This slide sets the height of a robot's spray tool over the grass. Datum: ground under the rear axle's middle, tool in its middle position; x forward, y left, z up, mm.

- Wall: rear face x 87, guide bushes of 8 at y 76, z 205 and 335, a clamp screw between them at z 310. Travel 30 down, 60 up, stopped by the bushes.
- Nozzle slide: runs on the rear face, on M5 studs at y 108, z 223/248/273.
- Two guide plates hang under a level face at z 118. Each has two M5 screws and two 5 mm pins, and moves 25 inward. Left plate: x 37 and −36, screws y 145, pins y 89. Right plate: x −13 and 60, screws y 71, pins y 127.
- Nozzle, 25 across, passes at (12,108) and sprays a fan along y.
- Load when a plate catches: 105 N rearward at z 34, 253 at peak.
- Paint, grit, water; 400 a year.

Dried paint gets scraped off this piece and grit rubs it, so it is bare stainless 304, 4 mm, laser cut and folded. An upright slides on the wall, and a shelf at its foot carries the plates.

The upright's slot is 8.3 mm wide for the 8 mm bushes, and 220 mm between end centres: 130 of bush spacing plus 90 of travel. Its ends are the stops. With the bushes so far apart, 0.3 mm of play tilts the tool by only 0.13°.

The shelf has eight slots, 5.3 mm wide and 25 long between centres, for the plates' screws and pins. A 30 × 74 mm opening, long side across, passes the nozzle and its fan.

A caught plate bends the shelf most at x 60, where two slots leave 45 mm of it: 105 × 0.086 = 9 N m over 121 mm³, or 75 MPa. At the 253 N peak it is 180 MPa, where 304 yields at about 210. A 3 mm sheet would reach 318 MPa there and bend for good. The 4 mm sheet asks something of the neighbours' designers: the wall bushes' necks, the studs in the wall and in this piece, and the plates' screws reach 1 mm further than for 3 mm. The nozzle slide runs at x 83, so its arm is 1 mm shorter, to keep the nozzle at x 12. The upright's left edge is folded back as a stiffener.

The model, in build123d:

```python
"""Tool rail."""

import math
from build123d import *

SIDES = (1, -1)                               # left, right
T = 3
WALL_X = 87
TOOL_T, TOOL_X, TOOL_Y, LINE_W = 4, 12, 108, (50, 100)   # in 3 mm the shelf would yield when a plate catches
PLATE_R = 58
SHELF_Z = 118
EAR_X = (25, -48)
EAR_SCREW = 13
EAR_PIN = 69
RAIL_Y, RAIL_TOP, SLOT_W = (62, 136), 378, 8.3
TOOL_TRAVEL = (-30, 60)
WALL_STUDS = [(76, z) for z in (205, 310, 335)]
RAIL_STUDS = [(TOOL_Y, z) for z in (223, 248, 273)]


def across(y):
    """The upright plane at y, with x and z as its coordinates; it extrudes toward -y."""
    return Plane.XZ.offset(-y)


UP = (0, 0, 1)
AFT = (-1, 0, 0)
RIGHT = (0, -1, 0)


def plate(plane, outline, t, holes=(), slots=(), radius=0, mode=Mode.ADD):
    """A flat face of a piece. A third number rounds that corner of the outline; holes: (diameter, centres); slots: (width, from, to)."""
    with BuildSketch(plane) as flat:
        Polygon(*[tuple(p)[:2] for p in outline], align=None)
        for p in map(tuple, outline):
            if r := (p[2] if len(p) > 2 else radius):
                fillet(flat.vertices().sort_by_distance(p[:2])[0], r)
        for d, centres in holes:
            with Locations(*centres):
                Circle(d / 2, mode=Mode.SUBTRACT)
        for width, a, b in slots:
            SlotCenterPoint((Vector(a) + Vector(b)) / 2, b, width, mode=Mode.SUBTRACT)
    extrude(flat.sketch, t, dir=plane.z_dir, mode=mode)


def bend(a, b, u, v, t=T):
    """A bend of inside radius t. From a to b runs the line where the inside faces would meet; u and v point along the two legs."""
    a, b, u, v = map(Vector, (a, b, u, v))
    half, middle = math.radians(u.get_angle(v)) / 2, (u + v).normalized()
    centre = a + middle * t / math.sin(half)
    ways = [(a + u * t / math.tan(half) - centre) / t, -middle, (a + v * t / math.tan(half) - centre) / t]
    inner, outer = ([centre + w * r for w in ways] for r in (t, 2 * t))
    section = Face(Wire([Edge.make_three_point_arc(*inner), Edge.make_line(inner[2], outer[2]),
                         Edge.make_three_point_arc(*outer[::-1]), Edge.make_line(outer[0], inner[0])]))
    extrude(section, (b - a).length, dir=(b - a).normalized())


def travel_slot(studs, travel):
    (y, low), (_, high) = studs[0], studs[-1]
    return SLOT_W, (y, low - travel[1]), (y, high - travel[0])


def on_ears(along, line=LINE_W[1]):
    return [(TOOL_X + s * x, TOOL_Y + s * (line / 2 - along)) for s in SIDES for x in EAR_X]


t, (y0, y1) = TOOL_T, RAIL_Y
inside, top, half = WALL_X - t, SHELF_Z + t, LINE_W[1] / 2 + T   # the shelf ends flush with the 3 mm guide plates
rear = TOOL_X - PLATE_R
with BuildPart() as rail:
    plate(Plane.YZ.offset(inside), [(y0, top + t), (y1 - 2 * t, top + t), (y1 - 2 * t, RAIL_TOP), (y0, RAIL_TOP, 6)], t, [(5, RAIL_STUDS)], [travel_slot(WALL_STUDS, TOOL_TRAVEL)])
    bend((inside, y1 - t, top + 10), (inside, y1 - t, RAIL_TOP), RIGHT, AFT, t)
    plate(across(y1), [(inside - t, top + 10), (inside - t, RAIL_TOP), (inside - 14, RAIL_TOP, 5), (inside - 14, top + 10, 5)], t)
    bend((inside, y0, top), (inside, y1 - 2 * t, top), AFT, UP, t)
    plate(Plane.XY.offset(SHELF_Z), [(inside - t, y0), (inside - t, y1 - 2 * t), (inside - 10, y1 - 2 * t), (inside - 19, TOOL_Y + half, 4), (rear, TOOL_Y + half, 6),
                                     (rear, TOOL_Y - half, 6), (inside - 19, TOOL_Y - half, 4), (inside - 10, y0)], t,
          slots=[(30, (TOOL_X, TOOL_Y - 22), (TOOL_X, TOOL_Y + 22)),
                 *[(5.3, a, b) for along in (EAR_SCREW, EAR_PIN) for a, b in zip(*[on_ears(along, w) for w in LINE_W])]])

result = rail.part
```
